Where refrigerant enters a chiller's evaporator coil, a very thin tube meets a much wider one. The gap between them has to be filled.

- Coil tail: nickel-plated copper, 9.5 mm outside, 8.1 mm bore, cut square, its mouth facing down.
- Thin tube: copper, 2 mm outside. It comes from below on the same axis and must run right through, to end inside the coil.
- Both joints are brazed by torch: the coil's on the bench, before the tank goes in, then the thin tube's in position, on the open chassis. The part must not slip into the coil or fall askew while it is heated.
- R404A at up to 15 bar, down to about -25 °C.
- One per chiller, 1,000 a year.

Both neighbours are copper, and so is this part: it brazes with the same alloy and expands with them. That alloy must be a silver one without phosphorus, used with flux, because phosphorus makes a brittle seam on the coil's nickel. It is a small stepped plug, turned, drilled and parted from bar.

The spigot is 8 mm in diameter and 11 mm long. In the 8.1 mm bore it leaves 0.05 mm all round, which draws the alloy in, and it is long enough to hold the plug straight. Its leading edge has a 0.5 mm chamfer to find the mouth from below.

A head of 9.5 mm diameter and 3 mm thickness stops against the end of the coil tube, so the plug can't slip inside. The head can't keep it from dropping out of the downward mouth, though: with 0.1 mm of play the spigot is loose, and the heat for the second joint can melt the first. So once the plug is in, and before it is brazed, the tube is nipped at two opposite points, 5 mm from its end, hard enough to dent the spigot. The dents still hold when the heat has taken the spring out of the copper, and the alloy flows past between them. The spigot's wall of nearly 3 mm keeps the hole open. The head matches the tube's outside, which leaves the seam open to the torch.

The 2.1 mm hole runs the full 14 mm. It guides the thin tube, gives its joint a long lap, and lets it pass on into the coil, away from the alloy.

CAD program (FreeCAD, mm):

```python
"""Reducer."""

import FreeCAD as App
import Part
from FreeCAD import Vector

WIDE_LINE = (8, 0.75)
COIL_TUBE = (9.5, 0.7)
CAPILLARY = (2, 0.5)
LAP = 11
BRAZE_PLAY = 0.1
REDUCER_HEAD = 3


def turned(profile):
    """A profile of (radius, height) revolved about the z axis."""
    points = [Vector(r, 0, z) for r, z in profile]
    face = Part.Face(Part.makePolygon(points + points[:1]))
    return face.revolve(Vector(0, 0, 0), Vector(0, 0, 1), 360)


# Before brazing, the coil's tube is nipped into the spigot at two opposite points, 5 from the head
REDUCER = [(COIL_TUBE[0] / 2, -REDUCER_HEAD), (COIL_TUBE[0] / 2, 0), (WIDE_LINE[0] / 2, 0), (WIDE_LINE[0] / 2, LAP - 0.5), (WIDE_LINE[0] / 2 - 0.5, LAP)]
profile = REDUCER
d = CAPILLARY[0] + BRAZE_PLAY

result = turned([(d / 2, profile[0][1]), *profile, (d / 2, profile[-1][1])])
Part.show(result)
```
